Needed: the driving screw of a hand-cranked music box, which must also hold the mechanism still when the hand lets go. Measure from its thrust face, along the shaft.

1. It slides onto a 2.5 mm wire shaft. Two lugs on the wire, 3.5 mm across and 0.7 mm thick, lie 0.3 to 1.1 mm from the thrust face and must turn it. A second pair is pinched against its far end afterwards.
2. It drives a nylon wheel with 24 teeth, module 0.35, 20 degrees, 9.1 mm outside diameter. The wheel's axis crosses 8.85 mm from the thrust face, 6.25 mm from the shaft's axis.
3. One shaft turn moves the wheel one tooth. The thread is right-hand.
4. A cover lies 2.8 mm from the shaft's axis, and slopes in over the last stretch to 2.4 mm at the thrust face. A screw post 3.5 mm across stands beside the shaft, square to it, with its centre 2.85 mm from the thrust face and 3.7 mm from the shaft's axis.
5. With the mechanism blocked it carries 22 N·mm and 55 N of thrust.

We need 100,000 a year.

Holding the wheel depends on a small lead angle. The centre distance leaves a pitch diameter of 4.1 mm. With a 1.1 mm lead the angle is atan(1.1 / (π x 4.1)) = 4.9 degrees, which holds if friction stays above about 0.08. This is to be tested with grease.

- The outside diameter is 4.8 mm, 0.4 mm short of the cover.
- The thread is 8 mm long, centred on the wheel. The two overlap over only 4.9 mm, so the thread's ends stay out of the mesh.
- Free-cutting brass C360 is turned, threaded and reamed in one chucking, then slotted and nickel plated.
- The 2.53 mm bore slips over the wire and leaves about 0.35 mm of brass under the thread.
- The hub is 4.2 mm across, with a slot 0.7 mm wide and 1.1 mm deep that takes the lugs.
- Between hub and thread, a 3.2 mm neck gives the threading tool its run-out and passes the screw post with about 0.35 mm to spare.

The model, in FreeCAD:

```python
"""Worm. From the thrust face of its hub."""

from math import radians, tan

import FreeCAD as App
import Part
from FreeCAD import Vector

DRUM_X = 10
MODULE = 0.35
BACKLASH = 0.06
WORM_D, WORM_THREAD, WORM_LEAD = 4.8, 8, 1.1
WORM_BORE, WORM_NECK_D, WORM_HUB_D, WORM_HUB, WORM_SLOT, WORM_CHAMFER = 2.53, 3.2, 4.2, 1.7, 1.1, 0.5
PAD_X = 19
PAD_GAP = 0.15
WORM_X = PAD_X - PAD_GAP
WORM_L = WORM_X - DRUM_X + WORM_THREAD / 2
WORM_ROOT_W = WORM_LEAD / 2 + BACKLASH - 2.5 * MODULE * tan(radians(20))
PINCH_T = 0.7

floor, start = WORM_D / 2 - 2.25 * MODULE, WORM_L - WORM_THREAD
mouth = WORM_ROOT_W / 2 + 2.5 * MODULE * tan(radians(20))
gap = Part.makePolygon([
    Vector(floor, 0, WORM_ROOT_W / 2),
    Vector(floor, 0, -WORM_ROOT_W / 2),
    Vector(floor + 2.5 * MODULE, 0, -mouth),
    Vector(floor + 2.5 * MODULE, 0, mouth),
    Vector(floor, 0, WORM_ROOT_W / 2),
])
turn = Part.makeHelix(WORM_LEAD, WORM_LEAD, WORM_D / 2).makePipeShell([gap], True, True)

# The seam of the cone lies where the thread gap runs out, so the chamfer stays one face.
chamfer = Part.makeCone(
    WORM_D / 2, WORM_D / 2 - WORM_CHAMFER, WORM_CHAMFER, Vector(0, 0, WORM_L - WORM_CHAMFER)
).rotated(Vector(0, 0, 0), Vector(0, 0, 1), 180)
p = Part.makeCylinder(WORM_D / 2, WORM_THREAD - WORM_CHAMFER, Vector(0, 0, start)).fuse(chamfer)
for k in range(int(start / WORM_LEAD) - 1, int(WORM_L / WORM_LEAD) + 2):
    p = p.cut(turn.translated(Vector(0, 0, k * WORM_LEAD)))

p = p.fuse(Part.makeCylinder(WORM_NECK_D / 2, start - WORM_HUB, Vector(0, 0, WORM_HUB)))
p = p.fuse(Part.makeCylinder(WORM_HUB_D / 2, WORM_HUB))
p = p.cut(Part.makeBox(PINCH_T, WORM_D, WORM_SLOT, Vector(-PINCH_T / 2, -WORM_D / 2, 0)))
p = p.cut(Part.makeCylinder(WORM_BORE / 2, WORM_L))

result = p
Part.show(result)
```
